- Carries one rear corner of a wooden toy workbench; two per bench, 40,000 a year.
- Datum: the leg's vertical axis at floor level.
- The worktop's underside rests on it at 244 mm.
- A wooden stud, thread 12 x 2.5 mm, comes down on the axis and reaches 23 mm into the leg. It clamps the worktop and a post above it.
- The tray's rear rail lies against the leg, its face 14 mm behind the axis. A wooden bolt with the same thread comes through it at 58 mm height and reaches 23 mm in.
- The tray's end wall stands 14.5 mm from the axis on the inner side.
- Load: up to 100 N downwards from a leaning child; each thread is tightened with 0.3 N m.
- Heated and damp rooms; children touch it.

Both fastenings are wooden threads, so the leg has to be a wood that holds one: beech, grain upright. The rail's face fixes 14 mm behind the axis, and I make the leg 28 mm square about it. That leaves 8 mm of wood around each 12 mm thread and 0.5 mm to the tray's end wall, which then stops the leg from swinging on its single bolt.

The top is tapped 27 mm deep for a stud that enters 23 mm, so the stud never bottoms before it clamps. The drill goes 3.75 mm deeper to give the tap room. The cross hole is tapped right through, which is simpler than a blind one and lets chips out.

Weight is no issue: 100 N on 28 x 28 mm is 0.13 MPa. The leg is sawn from square stock with 2 mm rounded corners, drilled and tapped in a jig, then painted with the threads masked.

CAD program (OpenSCAD, mm):

```openscad
// Rear leg.

$fn = 96;

ROUND = 2;
THREAD = 12;
PITCH = 2.5;
CORE = THREAD - PITCH;
RUN_OUT = 1.5 * PITCH;  // the drill goes this much deeper than the tap
TAP_DEPTH = 27;
POST = 28;
LEG_H = 244;
TRAY_Z = 58;
EPS = 0.01;

// Square stock with eased corners.
module post(height) {
    linear_extrude(height)
        offset(r = ROUND)
            square(POST - 2 * ROUND, center = true);
}

// A post that is tapped in its top end, and across at these heights.
module leg(tap_depth, heights) {
    difference() {
        post(LEG_H);

        translate([0, 0, LEG_H - tap_depth])
            cylinder(d = THREAD, h = tap_depth + EPS);
        translate([0, 0, LEG_H - tap_depth - RUN_OUT])
            cylinder(d = CORE, h = RUN_OUT + EPS);

        for (z = heights)
            translate([0, 0, z])
                rotate([90, 0, 0])
                    cylinder(d = THREAD, h = POST + 2 * EPS, center = true);
    }
}

leg(TAP_DEPTH, [TRAY_Z]);
```
